Please design the trough that hangs under the base plate of a warehouse robot and holds its battery. Datum: robot centre on the floor, x forward.

- The plate's flat underside is at z = 164. End plates close the trough at x = ±392.
- The battery (250 x 170 mm, 7.8 kg) stands on a 3 mm mat at x = 63. Guide pads on both sides, 9 mm thick when free, are to be squeezed by a tenth. Allow 230 N for jolts.
- A loudspeaker stands on the floor at x = 270, y = 0, with four M4 fixings on a 62 mm square.
- A switch stands inside the right wall. Its 24.5 mm square rocker faces out at x = -308, z = 85; its M4 screws come from below at x = -332 and -284, y = -69.
- Wheels and drives move outside y = ±101. Keep 45 mm above the floor.

Indoor, dry. 500 a year.

The battery and its squeezed pads fix the inside width: 170 + 2 x 8.1 = 186.2 mm. A channel bent from 1.9 mm S235 gives that with two bends and comes out 190 mm wide, 6 mm clear of the wheels on each side. It is laser cut, so every opening comes with the blank, and steel welds straight to the plate.

The floor's underside is at 50 mm. Under 230 N, a strip as long as the battery sees 230 x 186 / 8 = 5.3 N m, about 36 MPa.

The walls rise 114 mm to meet the plate, and the channel is 784 mm long, flush with the end plates. Seven 9 mm holes let the sound out, and four 5.4 mm holes take clinch nuts for the loudspeaker. The rocker has a 26 mm square opening, 0.75 mm clear all round. The same opening is cut at four places, two in each wall.

The part in build123d (millimetres):

```python
"""Tub."""

from build123d import *

CLEARANCE = 50
LIGHT, THIN, MID, PLATE, HEAVY = 1.21, 1.9, 3.04, 4.76, 6.35
BEND_R = {LIGHT: 1.5, THIN: 2, MID: 3.5, PLATE: 5.5, HEAVY: 8}
CLEAR = {3: 3.4, 4: 4.5, 5: 5.5, 6: 6.6}
CLINCH_HOLE = 5.4
BASE_Z = 164
TUB_X, TUB_Y, TUB_FLOOR = 392, 95, CLEARANCE + THIN
TUB_HATCH = (308, 85, 26)  # x, z, size
DISCONNECT_SCREWS = [(-24, 24), (24, 24)]
SPEAKER_X, SPEAKER_HOLES = 270, 62


def folded(points, t):
    """The section of a bent sheet: one face runs through the points, and the metal lies to their left."""
    line = [Vector(*p) for p in points]
    ways = [(b - a).normalized() for a, b in zip(line, line[1:])]
    lefts = [Vector(-w.Y, w.X) for w in ways]
    other = [p + (a + b) * (t / (1 + a.dot(b))) for p, a, b in zip(line, lefts[:1] + lefts, lefts + lefts[-1:])]
    with BuildSketch() as section:
        Polygon(*line, *other[::-1], align=None)
        for k in range(1, len(line) - 1):
            outer, inner = (line[k], other[k]) if ways[k - 1].cross(ways[k]).Z > 0 else (other[k], line[k])
            fillet(section.vertices().sort_by_distance(inner)[0], BEND_R[t])
            fillet(section.vertices().sort_by_distance(outer)[0], BEND_R[t] + t)
    return section.sketch


def holes(plane, points, d):
    with BuildSketch(plane) as pattern:
        with Locations(list(points)):
            Circle(d / 2)
    return pattern.sketch


def on_plan(frames, points):
    """Where points given in each of the frames lie on the floor plan."""
    return [tuple((frame * Pos(*p)).position)[:2] for frame in frames for p in points]


DISCONNECT_AT = Pos(-TUB_HATCH[0], THIN - TUB_Y, TUB_FLOOR)

with BuildPart() as tub:
    extrude(Plane.YZ * folded([(-TUB_Y, BASE_Z), (-TUB_Y, CLEARANCE), (TUB_Y, CLEARANCE), (TUB_Y, BASE_Z)], THIN), TUB_X, both=True)
    x, z, size = TUB_HATCH
    with BuildSketch(Plane.XZ):
        with Locations((-x, z), (x, z)):
            RectangleRounded(size, size, 2)
    extrude(amount=TUB_Y, both=True, mode=Mode.SUBTRACT)
    with BuildSketch():  # sound holes and the loudspeaker's nuts
        with Locations((SPEAKER_X, 0)):
            Circle(4.5)
            with PolarLocations(16, 6):
                Circle(4.5)
            with GridLocations(SPEAKER_HOLES, SPEAKER_HOLES, 2, 2):
                Circle(CLINCH_HOLE / 2)
    extrude(amount=TUB_FLOOR, mode=Mode.SUBTRACT)
    extrude(holes(Plane.XY, on_plan([DISCONNECT_AT], DISCONNECT_SCREWS), CLEAR[4]), TUB_FLOOR, mode=Mode.SUBTRACT)

result = tub.part
```
